An index finger works this key on the top edge of a remote, left side. Datum: the remote's middle, x to the right, y toward the top edge, z out of the face, board top at z 0.

- The shell's edge runs through (-22,30.6) (-32,32.2) (-40,30.6) (-46,26).
- A window in it reaches from z 0 to 6. At z 6 it spans x -39.7 to -24.8, and it is 0.3 mm wider on each side at z 0.
- Inside, ribs to either side of the window face the board's middle at y 25.8. They are about 1 mm wide, near x -24.2 and -40.3.
- A side-push switch, 3.5 mm wide and 1.35 mm high, has its stem's tip at (-33,25.8). It is pushed toward -y by 0.2 mm and returns by itself.

The key is laid in from behind before the board and must then be captive. A finger may press anywhere along it. 100,000 a year.

The finger wants a long key and the switch is a small one, so a wide cap narrows to a neck that guides it in the window.

The cap follows the remote's edge from x -22.7 to -43.3 and stands about 1 mm off it, well over the 0.2 mm of travel when the push is in the middle. The neck leaves 0.25 mm at each side at the top of the window and 0.5 mm at its foot. A push at one end skews the key until the far ear lies on its rib, before the neck binds, and then drives the stem home. At x -22.7 the cap thus sinks by up to 0.2 + (0.3 + 0.2) x 10.3 / 7.3 = 0.9 mm, just inside the 1.1 mm that it has there.

Behind the ribs two ears, 1 mm thick, keep the key in. They lie about 0.3 mm clear of the ribs at rest. Between them a recess 6 mm wide makes room for the switch, whose stem meets a wall 1.2 mm thick behind the middle of the cap.

It is ABS, injection moulded. A hollow open toward the board thins the neck's sides and roof to about 1.2 mm, and the key needs no slides. The gate is on an ear, which the shell hides. Were the cap left solid, 3 mm and more of it would be packed through those thin walls, and its face would be likely to sink. A pocket in the cap therefore follows its curve, 1.3 to 1.4 mm behind the face. The pocket lies outside the shell's edge and shows from behind, so a web 1 mm thick parts it from the hollow and keeps dirt out of the remote. To either side of the pocket the cap's ends stay solid, up to 2 mm thick, and a slight sink is still possible there.

The part in CadQuery (millimetres):

```python
"""Left shoulder key."""

import math
import cadquery as cq

DRAFT = 0.75
GAP = 0.1  # between the board and the key's underside
KEY_LIFT = 0.3
SHOULDER_OUT = [(22.7, 31.8), (24.6, 34.2), (31, 35.1), (37, 34.4), (41.5, 32.8), (43.3, 29.8)]
SHOULDER_IN = [(43.3, 29.8), (40, 31.6), (32, 33.2), (22.7, 31.8)]
SHOULDER_NECK, SHOULDER_H, SHOULDER_BACK, SHOULDER_STOP = (25, 39.5), 5.8, 24.4, 25.8
SHOULDER_SWITCH, SHOULDER_HOLLOW = (33, 25.8), (27.1, 31)  # the stem's tip, behind the middle of the cap
SHOULDER_POCKET = [(38.3, 32.8), (35.5, 33.3), (32, 33.7), (28.5, 33.85), (26.2, 33.5), (26.2, 32), (38.3, 32)]  # in the cap, 1.3 behind its face


def taper(height, angle=DRAFT):
    return abs(height) * math.tan(math.radians(angle))


def rib(xs, ys, free, root, draft=DRAFT):
    """A drafted block along z, which spans xs and ys at its free end."""
    (x0, x1), (y0, y1) = sorted(xs), sorted(ys)
    ends = [
        cq.Wire.makePolygon([(x0 - e, y0 - e, z), (x1 + e, y0 - e, z), (x1 + e, y1 + e, z), (x0 - e, y1 + e, z)], close=True)
        for z, e in ((free, 0), (root, taper(root - free, draft)))
    ]
    return cq.Solid.makeLoft(ends, True)


def make_shoulder_key_right():
    x0, x1 = SHOULDER_NECK
    sections = []
    for z, less in ((GAP, 0), (SHOULDER_H, 0.12)):
        ends = [(SHOULDER_OUT[0][0] + less, SHOULDER_OUT[0][1] + less), (SHOULDER_OUT[-1][0] - less, SHOULDER_OUT[-1][1] + 2 * less)]
        sections.append(
            cq.Workplane("XY", origin=(0, 0, z))
            .spline([ends[0], *[(x, y - less) for x, y in SHOULDER_OUT[1:-1]], ends[1]])
            .spline([ends[1], *[(x, y + less) for x, y in SHOULDER_IN[1:-1]], ends[0]])
            .wire()
            .val()
        )
    roof = SHOULDER_H - 1.2
    pocket = [
        cq.Wire.makePolygon([(x - math.copysign(less, x - 32), y - math.copysign(less, y - 32.5), z) for x, y in SHOULDER_POCKET], close=True)
        for z, less in ((GAP, 0), (roof, taper(roof - GAP, 1)))
    ]
    x, y = SHOULDER_SWITCH
    return (
        cq.Workplane(obj=cq.Solid.makeLoft(sections, True))
        .union(cq.Workplane(obj=rib((x0 + 0.06, x1 - 0.06), (SHOULDER_BACK + 0.5, 33.35), SHOULDER_H, GAP)))
        .union(cq.Workplane(obj=rib((x0 - 1.4, x1 + 1.4), (SHOULDER_BACK + 0.06, SHOULDER_STOP - KEY_LIFT - 0.06), SHOULDER_H, GAP)))
        .cut(cq.Workplane(obj=rib((x0 + 1.2, x1 - 1.2), SHOULDER_HOLLOW, SHOULDER_H - 1.2, GAP, 1)))
        .cut(cq.Workplane(obj=cq.Solid.makeLoft(pocket, True)))  # the web between hollow and pocket closes the remote
        .cut(cq.Workplane(obj=rib((x - 3, x + 3), (SHOULDER_BACK - 1, y), GAP, SHOULDER_H + 1)))  # the switch stands in this recess
    )


result = make_shoulder_key_right().mirror("YZ")
```
